An ion pump's anode is a block of thin steel tubes, and one of these parts at each end hangs it in the vacuum body. Take the block's end face at mid-height as datum. The last column has four tubes, 22 mm across and 28 mm long, centred 11 and 33 mm above and below. The body offers two flat shoulders 53.5 mm up, from 35 to 56.5 mm either side of the middle; on one, 9 mm inward of the end face and 44 mm off the middle, stands a pin with a foot 5.5 mm across and 0.8 mm high. Two insulators are held to the outer side by M3 screws, 22 mm above and below the datum. The whole element weighs 0.7 kg and is baked at 350 °C in ultra-high vacuum. Build 800 a year.

One folded strip can do all three jobs: close the end of the block, hold the insulators and hang on the shoulders. It is 304L, 1.5 mm thick, laser cut and bent once, and it is welded to the tubes and the body.

The upright is 28 mm wide, as long as the tubes, and covers the full 88 mm column. Its two 3.4 mm holes sit level with the lines where neighbouring tubes touch, where the screw heads find room between the curves.

At the top it folds inward over the block and widens into a cross arm, 100 × 12 mm, which rests on 15 mm of each shoulder. The arm starts 1.5 mm clear of the bend, so the fold stays true. Each side carries about 1.7 N over 21 mm, or 8 MPa.

A single 6 mm hole drops over the pin's foot with 0.25 mm a side.

The model, in build123d:

```python
"""Screen."""

from build123d import *

WALL = 2.5
SHOULDER_Z = 122
LOCATOR_Y = 44
LOCATOR_HOLE = 6
ELEMENT_Z = 71
CELL_D = 22
CELL_L = 28
ROWS = 4
STRIP_T, STRIP_R = 1.5, 1.5  # the sheet's thickness and its inside bend radius
ARM_W, ARM_L, ARM_START = 100, 12, 3  # a screen hangs by this on the body's shoulders
CATHODE_SCREW_HOLE = 3.4
ARM_X = -ARM_START - ARM_L / 2
INSULATOR_PITCH = (ROWS - 2) * CELL_D  # the screws' heads lie between two rows of cells
SCREEN_BOTTOM, SCREEN_TOP = -ROWS * CELL_D / 2, SHOULDER_Z + WALL + STRIP_T - ELEMENT_Z


def bent_strip(corners, thick, radius):
    """The section of bent sheet, from the corners of its middle line and its inside radius."""
    with BuildSketch() as strip:
        with BuildLine():
            FilletPolyline(*corners, radius=radius + thick / 2)
        trace(line_width=thick)
    return strip.sketch


def screen_line():
    top = SCREEN_TOP - STRIP_T / 2
    return [(STRIP_T / 2, SCREEN_BOTTOM), (STRIP_T / 2, top), (-ARM_START - ARM_L, top)]


with BuildPart() as screen:
    with BuildSketch(Plane.XZ):
        add(bent_strip(screen_line(), STRIP_T, STRIP_R))
    extrude(amount=CELL_L / 2, both=True)
    with BuildSketch(Plane.XY.offset(SCREEN_TOP)):
        with Locations((ARM_X, 0)):
            RectangleRounded(ARM_L, ARM_W, STRIP_R)
        with Locations((ARM_X, LOCATOR_Y)):
            Circle(LOCATOR_HOLE / 2, mode=Mode.SUBTRACT)
    extrude(amount=-STRIP_T)
    with Locations(Plane.YZ), GridLocations(0, INSULATOR_PITCH, 1, 2):
        Hole(CATHODE_SCREW_HOLE / 2)

result = screen.part
```
